The visible top of an egg slicer's upper frame needs a skin that still looks good after years in a drawer and in 70 °C washes, and that passes a 100 N hand load on to the plastic frame beneath. Seen from above with the origin at the centre of its round opening and y forward, that frame has a round front of 55.7 mm radius, sides that taper in by 15° each and a straight rear at y = −73.2, with corners of 9.2 mm radius; its flat top is at z = 20.6 above the table, its upper edge is rounded to 3 mm, and its wall ends at z = 15.3, where the lower edge is free at front and rear over |x| up to 20.9. A bead of 36.8 mm radius stands up through the middle, and two hinge notches with their linings take |x| = 21.05 to 31.5 behind y = −57.3; there is free height down to z = 14 under the wall, and 100,000 are needed each year.

Brushed 304 sheet has no coating to peel or wear through. Since it lies flat on the frame, the frame carries the hand, and 0.4 mm is enough to draw a stiff skirt.

One shallow draw gives the outline, with a 3.5 mm outer edge radius, well over four thicknesses. The 74 mm hole and the notches are cut afterwards, so drawing can't distort them. They clear the bead and the linings by 0.2 mm.

The cover is held without screws or glue. At front and rear the skirt carries hems 41.7 mm wide, which hang straight for fitting and are then folded through 96° under the frame's wall. Folded, they reach down to about z = 14.75, which leaves 0.75 mm of free height below them.

CAD program (OpenSCAD, mm):

```openscad
// Cover. Its hems hang straight until it is on the frame.

$fn = 96;
LARGE_FN = 192;                                        // for the large radii
ARC_STEPS = 16;                                        // for the arcs in the sections
eps = 0.01;

FRONT_R = 56.5;
SIDE_ANGLE = 15;
REAR_Y = -74;
CORNER_R = 10;
SKIRT_Z = 15.3;
TOP = 21;
DRAFT = 1;
LUG_X = 24.7;
LUG_T = 3;
SIDE_PLAY = 0.15;
EYE_X = LUG_X + LUG_T + SIDE_PLAY;
NOTCH_X = (LUG_X + EYE_X) / 2;
NOTCH_W = 2 * LUG_T + 3 * SIDE_PLAY;
NOTCH_Y = -59.3;
LINING = 2;
BEAD_R = 36.8;
COVER_INSET = 0.3;
COVER_EDGE_R = 3.5;
COVER_GAP = 0.2;
SKIRT_GAP = 0.25;
COVER_T = 0.4;
HEM_X = NOTCH_X - NOTCH_W / 2 - LINING - COVER_GAP;    // front and rear hems fold round the frame's wall
HEM_R = 0.4;
HEM_L = 1.4;
HEM_ANGLE = 96;
CLEAR = 40;                                            // a height above everything

folded = true;

function polar(r, angle) = [r * cos(angle), r * sin(angle)];

// A drafted disc with a rounded top edge, so far inside a radius.
module rounded_disc(radius, inset) {
    r = radius - inset;
    top = TOP - (inset - COVER_INSET);
    edge_r = COVER_EDGE_R - (inset - COVER_INSET);
    edge_z = top - edge_r;
    edge_x = r - (edge_z - SKIRT_Z) * tan(DRAFT) - edge_r / cos(DRAFT);
    rotate_extrude()
        polygon(concat(
            [[0, SKIRT_Z], [r, SKIRT_Z]],
            [for (i = [0:ARC_STEPS])
                [edge_x, edge_z] + polar(edge_r, DRAFT + (90 - DRAFT) * i / ARC_STEPS)],
            [[0, top]]
        ));
}

// The cover's form, with its rounded edge, so far inside its outer face.
// Round in front, tapering to a straight hinge end.
module cap(inset) {
    corner_y = REAR_Y + CORNER_R;
    corner_x = (FRONT_R - CORNER_R + corner_y * sin(SIDE_ANGLE)) / cos(SIDE_ANGLE);
    hull() {
        rounded_disc(FRONT_R, COVER_INSET + inset, $fn = LARGE_FN);
        for (side = [-1, 1])
            translate([side * corner_x, corner_y, 0])
                rounded_disc(CORNER_R, COVER_INSET + inset);
    }
}

// Both hinge notches, grown by a margin.
module notches(margin) {
    for (side = [-1, 1])
        translate([side * NOTCH_X, NOTCH_Y + margin - 10, SKIRT_Z])
            cube([NOTCH_W + 2 * margin, 20, 20], center = true);
}

// Section of a hem that leaves the skirt's edge this far from the centre
module hem(reach, folded) {
    x = reach - COVER_INSET - COVER_T / 2 - SKIRT_GAP * tan(DRAFT);
    z = SKIRT_Z + SKIRT_GAP;
    r = HEM_R + COVER_T / 2;
    outer_r = HEM_R + COVER_T;
    bend = [x - r, z];
    flap = polar(HEM_L, -90 - HEM_ANGLE);

    if (folded)
        polygon(concat(
            [[x + COVER_T / 2, z + eps]],
            [for (i = [0:ARC_STEPS]) bend + polar(outer_r, -HEM_ANGLE * i / ARC_STEPS)],
            [bend + polar(outer_r, -HEM_ANGLE) + flap,
             bend + polar(HEM_R, -HEM_ANGLE) + flap],
            [for (i = [ARC_STEPS:-1:0]) bend + polar(HEM_R, -HEM_ANGLE * i / ARC_STEPS)],
            [[x - COVER_T / 2, z + eps]]
        ));
    else {
        length = r * HEM_ANGLE * PI / 180 + HEM_L;
        translate([x - COVER_T / 2, z - length])
            square([COVER_T, length + eps]);
    }
}

module front_hem() {
    intersection() {
        rotate_extrude($fn = LARGE_FN)
            hem(FRONT_R, folded);
        translate([-HEM_X, 0, 0])
            cube([2 * HEM_X, 2 * FRONT_R, CLEAR]);
    }
}

// The notches trim its ends.
module rear_hem() {
    rotate([90, 0, -90])
        linear_extrude(height = 2 * NOTCH_X, center = true)
            hem(-REAR_Y, folded);
}

difference() {
    union() {
        difference() {
            cap(0);
            cap(COVER_T);
            translate([-2 * FRONT_R, 2 * REAR_Y, 0])
                cube([4 * FRONT_R, -4 * REAR_Y, SKIRT_Z + SKIRT_GAP]);
        }
        front_hem();
        rear_hem();
    }
    notches(LINING + COVER_GAP);
    cylinder(r = BEAD_R + COVER_GAP, h = CLEAR, $fn = LARGE_FN);
}
```
